A pivot shaft leaves a robot's chassis through a slot in the side of its belly pan. The slot is open at the top, so that the pan drops off past the shaft. This part closes it against spray and grit.

- Datum: the shaft's axis, and the flat end of the bearing housing.
- Shaft: 25 mm, turning ±25°.
- Housing end: 52 mm across, with a flat metal ring from 43 to 50 mm round a shaft seal that lies flush in it and keeps water out of the bearings; the part stays on it when the pan comes off.
- Slot: 44 mm wide, with a round bottom about the axis, and open up to the pan's rim, 18 mm above the axis.
- Pan wall: 2.8 mm thick, between 1 and 6 mm out from the housing's end.
- A swinging arm passes 8 mm out from that end.
- −15 to 50 °C, wet; 100 a year.

Nothing here carries load; the part has to fill a gap and give way when the pan is pushed up past it. Soft foam does that, cut flat from 6 mm sheet and bonded to the housing's end.

The outline follows the slot: a half circle below the axis and straight sides up to the rim, 18 mm above it. It is 48 mm wide in a slot of 44, so each side is squeezed by 2 mm and seals without a lip or a groove.

The bore is 30 mm. That leaves 2.5 mm round the shaft before the pan is on; water that enters there meets the housing's own shaft seal. But the pan pushes the foam in by 2 mm all round, and where the bond does not hold it back, the bore can close by about as much. A bore of 28 mm, with only 1.5 mm free, could then rub on the turning shaft; 30 mm still leaves 0.5 mm if the bore closes by the full 2 mm. At 6 mm thick the seal reaches through the pan's wall and still stays 2 mm clear of the arm.

CAD program (CadQuery, mm):

```python
"""Rear slot seal."""

import cadquery as cq

WHEEL_D = 200
AXLE_Z = WHEEL_D / 2
SEAM_Z = 120
SEAM_GAP = 2
REAR_SLOT_SEAL = (30, 48, 6)
SLOT_DEPTH = SEAM_Z - SEAM_GAP - AXLE_Z


def slot_seal(bore, width, thickness):
    """Fills a slot of the pan up to the seam, at its free width. Its Y points down."""
    return (
        cq.Workplane("XY")
        .moveTo(-width / 2, -SLOT_DEPTH)
        .lineTo(width / 2, -SLOT_DEPTH)
        .lineTo(width / 2, 0)
        .threePointArc((0, width / 2), (-width / 2, 0))
        .close()
        .moveTo(0, 0)
        .circle(bore / 2)
        .extrude(thickness)
    )


result = slot_seal(*REAR_SLOT_SEAL)
```
